A large drum turns in two taper roller bearings mounted back to back. A hub plate, screwed to the drum's rear end, has to push the rear bearing's inner ring forward until both bearings are preloaded. Design the piece between plate and inner ring.

Sizes, all about the drum's axis:

- The drum's end is 750.08 mm in diameter, and your part goes over it.
- The inner ring's back is flat from 752 to 818 mm. Nothing may touch the rollers or the outer ring beyond.
- The hub plate is flat out to 840 mm.
- The gap between inner ring and plate is nominally 30 mm. It differs from machine to machine and is measured at assembly. The preload wanted is 0.05 mm.

Cutting adds up to 5 kN along the axis. The drum turns at no more than 30 degrees a second, in lubricating oil. We build 30 machines a year.

What counts here is the width, and nobody knows it until the bearings are in place. So the part is a plain ring whose two faces are ground last, to the measured gap plus the preload. Its nominal width is 30 mm. A ring turned to just that would have no stock for grinding: the nominal gap and the preload already ask for 30.05 mm, and a wider gap for more, so it would give no preload at all. So the ring is first turned to 32 mm, as the program has it; the surplus, 1.95 mm at the nominal gap, comes off once the gap is measured.

The bore of 750.5 mm slides over the drum's end with 0.42 mm of play. The outside is 816 mm, so the ring stays 1 mm inside the inner ring's edge all round and can't reach the rollers. Its outer edges stay plain until the surplus is off, which would take the chamfers with it, and are then chamfered by 1 mm.

Strength decides nothing: even 100 kN of preload and cutting force on π/4 x (816² - 750.5²) = 80 600 mm² is 1.2 N/mm². Cast iron GJL-300 is stiff enough and grinds well. I have the ring cast from a foam pattern and turned all over, since cutting it from plate would leave a 750 mm disc as scrap. It runs in oil and needs no coating.

The part in CadQuery (millimetres):

```python
"""Preload ring. The hub plate presses it against the rear bearing's inner ring."""

import cadquery as cq

HOUSING_Z = (-700, -290)
REAR_BEARING_BORE = 750
DRUM_END = -730
# the width is ground on assembly, to preload the bearings by 0.05
PRELOAD_RING_BORE = REAR_BEARING_BORE + 0.5
PRELOAD_RING_OUTSIDE = 816
GRINDING_STOCK = 2  # comes off once the gap is measured; then the outer edges are chamfered by 1
PRELOAD_RING_WIDTH = HOUSING_Z[0] - DRUM_END + GRINDING_STOCK


ring = (
    cq.Workplane("XY")
    .circle(PRELOAD_RING_OUTSIDE / 2)
    .extrude(PRELOAD_RING_WIDTH)
    .faces(">Z")
    .workplane()
    .hole(PRELOAD_RING_BORE)
)

result = ring
```
